This plate closes the first stage of an oil-sealed vane pump, carries the shaft and joins the pump to its bracket. Datum: shaft axis and stator face; positions are (across, up) in mm.
- Stator: iron, 60 mm bore centred 5 mm below the shaft, shifted slightly in assembly before clamping. M5 threads at (36.6, −18.3), (−36.6, 8.3).
- M6 studs at (±39, −5), (0, 34), (0, −44) clamp the stack.
- Steel rotor, 1,400 rpm: 50 mm drum against the datum face, 23.97 mm journal to 27.5 mm, then 20 mm shaft.
- Bearing load: 0.1 MPa × 60 × 70 mm / 2 = 210 N.
- Bracket: face at 18.5 mm behind a 0.5 mm gasket, 45 mm bore through a 10 mm wall, M6 bolts at (±34, 32), (±25, −34).
- Splash plate: M4 screw at (−19, 48).
- Vacuum inside; oil outside to 44 mm above the axis. Only oil may leak inwards.
- 3,000 yearly.

Air must not creep along the shaft into the vacuum, so I put a lip seal at each end of the bearing and keep oil between them. A 4 mm hole from the side lets sump oil in, two 3 mm oilways join the seal pockets, and a 4 mm hole to the top, above the oil level, lets trapped air out.

The atmosphere pushes the inner 24 × 35 mm seal towards the stage with 0.1 × 510 mm² = 51 N. A circlip in a groove on its stage side takes that.

Grey iron grows with the iron stator and serves as the bearing itself. The casting is stress-relieved, then the stator face is ground and the 24 mm bore finished. About 16 mm of journal bears: 210 / (24 × 16) = 0.5 MPa.

The nose is 44.95 mm across and centres the pump in the bracket. The M5 setting screws pass through 5.5 mm holes, so the stator can be shifted before it is clamped. Their heads are sunk below the bracket face.

The model, in build123d:

```python
"""Front cover."""

from collections import namedtuple
from math import cos, radians, sin, tan
from build123d import *

CLEAR = {3: 3.4, 4: 4.5, 5: 5.5, 6: 6.6}
COARSE = {2.5: 0.45, 3: 0.5, 4: 0.7, 5: 0.8, 6: 1}
BORE_D, ROTOR_D, JOURNAL_D = 60, 50, 24  # 98 cm3 a turn, 2.3 L/s at 1400 rpm
ECC = (BORE_D - ROTOR_D) / 2
PLAY = 0.05
SETTING_ANGLE, SETTING_HEAD, SETTING_GRIP, FRONT_GRIP = 20, 9.5, 22, 12
LEAD_IN, LEAD_ANGLE = 0.7, 30  # at the mouth of each seal pocket
FRONT_T = 18
STACK_R, STACK_TOP, SAND_DRAFT = 46, 48, 1
STUD_R = 39
STUDS = [(STUD_R, -ECC), (0, STUD_R - ECC), (-STUD_R, -ECC), (0, -STUD_R - ECC)]
PUMP_BOLTS = [(-34, 32), (34, 32), (25, -34), (-25, -34)]
NOSE_D, NOSE_L = 45, 18
SEAL_D = 35
SEAL_W = 7
SEAL_CLIP = (37, 2, 1.6)
INNER_SEAL_Z = SEAL_CLIP[1] + SEAL_CLIP[2]
SEAL_FEED, SEAL_VENT, SEAL_OILWAY_Z = (14, 5), (8, 12.5), 14  # the front bearing and both its seals stand in the sump's oil
SPLASH_Y = -19
UP = (0, 0, 1)
DOWN = (0, 0, -1)
LEFT = (-1, 0, 0)
FROM_TOP = (0, -1, 0)
Holes = namedtuple("Holes", "name places along d depth kind pitch", defaults=("drill", None))


def level(points, z):
    return [(u, v, z) for u, v in points]


def polar(r, angle):
    return r * cos(radians(angle)), r * sin(radians(angle))


def pilot(h):
    """Diameter and depth of the drilled hole under a thread or a reamed seat."""
    if h.kind == "tap":
        pitch = h.pitch or COARSE[h.d]
        return h.d - pitch, h.depth + 3 * pitch
    return (round(h.d - 0.2, 1), h.depth + 1) if h.kind == "ream" else (h.d, h.depth)


def setting_places(joint):
    """The two setting screws of a joint, counted from the front; those of the next joint lean the other way."""
    return [(u, v - ECC) for u, v in (polar(r, SETTING_ANGLE * (-1) ** joint) for r in (STUD_R, -STUD_R))]


def setting_holes(joint, z, along, t, grip=SETTING_GRIP):
    places = level(setting_places(joint), z)
    return [Holes("setting screw heads", places, along, SETTING_HEAD, t - grip, "flat")] * (t > grip) + [Holes("setting screws", places, along, CLEAR[5], t + 1)]


def baffle_thread(t):
    return Holes("baffle screw", [(SPLASH_Y, STACK_TOP, t / 2)], FROM_TOP, 4, 10, "tap")


FRONT_HOLES = [*setting_holes(1, FRONT_T, DOWN, FRONT_T, FRONT_GRIP), Holes("studs", level(STUDS, 0), UP, 6, 11, "tap"),
               Holes("pump bolts", level(PUMP_BOLTS, FRONT_T), DOWN, 6, 11.5, "tap"), baffle_thread(FRONT_T),
               Holes("oilways from seal to seal", level([SEAL_FEED, SEAL_VENT], FRONT_T + NOSE_L - SEAL_W), DOWN, 3, FRONT_T + NOSE_L - 2 * SEAL_W - INNER_SEAL_Z + 0.5),
               Holes("oil feed to the seals", [(STACK_R, SEAL_FEED[1], SEAL_OILWAY_Z)], LEFT, 4, STACK_R - 10),
               Holes("vent of the seals", [(SEAL_VENT[0], STACK_TOP, SEAL_OILWAY_Z)], FROM_TOP, 4, STACK_TOP - SEAL_VENT[1])]


def rod(d, z0, z1, at=((0, 0),), mode=Mode.ADD):
    with Locations(*level(at, (z0 + z1) / 2)):
        Cylinder(d / 2, abs(z1 - z0), mode=mode)


def bore(d, z0, z1, at=((0, 0),)):
    rod(d, z0, z1, at, Mode.SUBTRACT)


def drill(holes):
    for h in holes:
        d, depth = pilot(h)
        point = 0 if h.kind == "flat" else d / 2 * tan(radians(20))
        with BuildPart() as tool:
            spin([(0, 0), (d / 2, 0), (d / 2, depth), (0, depth + point)])
            rod(h.d, 0, h.depth)
        with Locations(*[Plane(place, z_dir=h.along) for place in h.places]):
            add(tool.part, mode=Mode.SUBTRACT)


def spin(points, mode=Mode.ADD):
    with BuildSketch(Plane.XZ) as half:
        Polygon(*points, align=None)
    revolve(half.sketch, Axis.Z, mode=mode)


def inner_groove(d, z, width):
    bore(d, z, z + width)


def lead_in(mouth, along, d):
    with Locations(Plane(mouth, z_dir=along)):
        Cone(d / 2 + LEAD_IN, d / 2 - LEAD_IN, 2 * LEAD_IN / tan(radians(LEAD_ANGLE)), align=(Align.CENTER, Align.CENTER, Align.MIN), mode=Mode.SUBTRACT)


def plate_blank(t, stock=0):
    """A stator or plate, drafted both ways from its middle; stock lies on both faces and the top."""
    with BuildPart() as p:
        with BuildSketch(Plane.XY.offset(t / 2)), Locations((0, -ECC)):
            Circle(STACK_R)
            Rectangle(2 * STACK_R, ECC + STACK_TOP + (stock or 1), align=(Align.CENTER, Align.MIN))
        extrude(amount=t / 2 + stock, taper=SAND_DRAFT)
        mirror(about=Plane.XY.offset(t / 2))
        if not stock:
            split(bisect_by=Plane.XZ.offset(-STACK_TOP))
    return p.part


end = FRONT_T + NOSE_L
with BuildPart() as p:
    add(plate_blank(FRONT_T))
    rod(NOSE_D - PLAY, FRONT_T, end)
    bore(JOURNAL_D, 0, end)
    bore(SEAL_D, end - SEAL_W, end)
    lead_in((0, 0, end), DOWN, SEAL_D)
    bore(SEAL_D, 0, INNER_SEAL_Z + SEAL_W)
    lead_in((0, 0, 0), UP, SEAL_D)
    inner_groove(*SEAL_CLIP)
    drill(FRONT_HOLES)

result = p.part
```
